Lock pins and their clips get lost in garages, so on our workshop crane they hang on lanyards. Please design the anchor that the lanyards tie to.

It is fixed to flat faces of painted steel box tubes with 6 and 8 mm walls. Up to two lanyards of 2 mm wire, each ending in a loop, share one anchor. The load is a hand's tug, say 200 N in any direction. Mechanics brush past it with bare arms, so nothing sharp. It sees damp and oil. There are four on each crane, 8,000 a year, and it should cost next to nothing.

At this load and price, a small blank cut from 4 mm S355 is enough. It is laser-cut, tumbled, welded by its straight foot and coated together with the tube it sits on.

The foot is 16 mm wide. The hole is 8 mm, so two 2 mm wire loops pass with room for the coating. Its centre is 12 mm above the tube, which leaves 8 mm between tube and hole for the weld bead and the wire. The top is at 20 mm, and 4 mm of metal remains round the hole at the sides and top.

A 200 N tug across the plate bends the foot most. Even at the very top of the eye it gives only 200 x 20 / (16 x 4² / 6) = 94 MPa. The two upper corners are rounded to 6 mm so that they do not catch skin or sleeves. The laser leaves the edges along both faces and round the hole sharp enough to scratch a bare arm and chafe the wire. The blanks are therefore tumbled before welding, until these edges are rounded to at least 0.3 mm, the radius drawn. At the foot, the weld bead fills the rounding.

The part in FreeCAD (millimetres):

```python
"""Eye. Holds a lanyard."""

import FreeCAD as App
import Part
from FreeCAD import Vector

THIN = 4
EYE_W, EYE_H, EYE_D = 16, 12, 8
EDGE_R = 0.3  # at least, tumbled before welding

side, top = EYE_W / 2, EYE_H + EYE_W / 2

eye = Part.makeBox(2 * side, top, THIN, Vector(-side, 0, -THIN / 2))

# Upright edges at the top of the eye
corners = [
    e for e in eye.Edges
    if e.CenterOfMass.y > top - 0.01 and abs(e.CenterOfMass.z) < 0.01
]
eye = eye.makeFillet(6, corners)

eye = eye.cut(Part.makeCylinder(EYE_D / 2, 2 * THIN, Vector(0, EYE_H, -THIN)))

# Outline and hole edges on both flat sides
rims = [e for f in eye.Faces if abs(f.normalAt(0, 0).z) > 0.99 for e in f.Edges]
result = eye.makeFillet(EDGE_R, rims)

Part.show(result)
```
